- Closes the battery bay in the back of a toy robot. A child must not be able to open it without a tool, and its fasteners must stay with it.
- Datum: centre of the recess, on its ledge.
- Recess: 59.3 × 37.9 mm at the ledge, corner radius 3 mm, 1.6 mm deep; its walls open outward by 1 degree.
- The bay inside the ledge is 40.6 × 33.6 mm.
- Two 1.75 mm pilot holes in the ledge, at 26 mm either side of centre on the long axis. Each has a counterbore 4.3 mm wide and 0.7 mm deep.
- The cell's face lies 1.5 mm inside the ledge. A 2 mm foam pad goes between.
- In a fall the 13 g cell pushes outward with about 13 N.
- Indoor use; white, flush with the back. 100,000 a year.

The recess decides most of this part: a plate of 59 × 37.6 mm, which leaves 0.15 mm a side, and 1.6 mm thick to lie flush. It is injection moulded in white ABS, like the back round it, with 1 degree of draft. The gap grows to 0.2 mm at the outer face.

Two 2.4 mm holes pass 2.2 mm self-tapping screws, whose heads stand 1.8 mm proud. A small nylon washer on each screw, behind the plate, keeps it captive; the ledge's counterbores make room for it.

The cell's 13 N bends the plate between screws 52 mm apart: 13 × 52 / 4 = 169 N mm. On a section modulus of 14 mm³ that is 12 MPa, well inside what ABS takes, so the plate needs no ribs. The inner face stays flat for the foam pad, which is squeezed from 2 to 1.5 mm.

Four grooves, 22 mm long and 0.4 mm deep, give a finger some grip. The 14 mm³ already allows for them.

CAD program (build123d, mm):

```python
"""Battery cover."""

from build123d import *

SMALL_SCREW = dict(d=2.2, length=6.5, head=4.2, pilot=1.75, clear=2.4, boss=4.6, well=4.7, floor=2.4)  # self-tapping screw, with its holes and bosses
BAY_AT = (0, 74.6)
COVER, COVER_THICK, COVER_SCREWS = (59, 37.6), 1.6, ((-26, BAY_AT[1]), (26, BAY_AT[1]))

with BuildPart() as cover:
    with BuildSketch():
        RectangleRounded(*COVER, 3)
    extrude(amount=COVER_THICK, taper=1)
    with Locations(*((x - BAY_AT[0], 0, COVER_THICK) for x, _ in COVER_SCREWS)):
        Hole(SMALL_SCREW["clear"] / 2)
    with BuildSketch(Plane.XY.offset(COVER_THICK)):  # finger grip
        with GridLocations(0, 4, 1, 4):
            SlotOverall(22, 1.6)
    extrude(amount=-0.4, mode=Mode.SUBTRACT)

result = cover.part
```
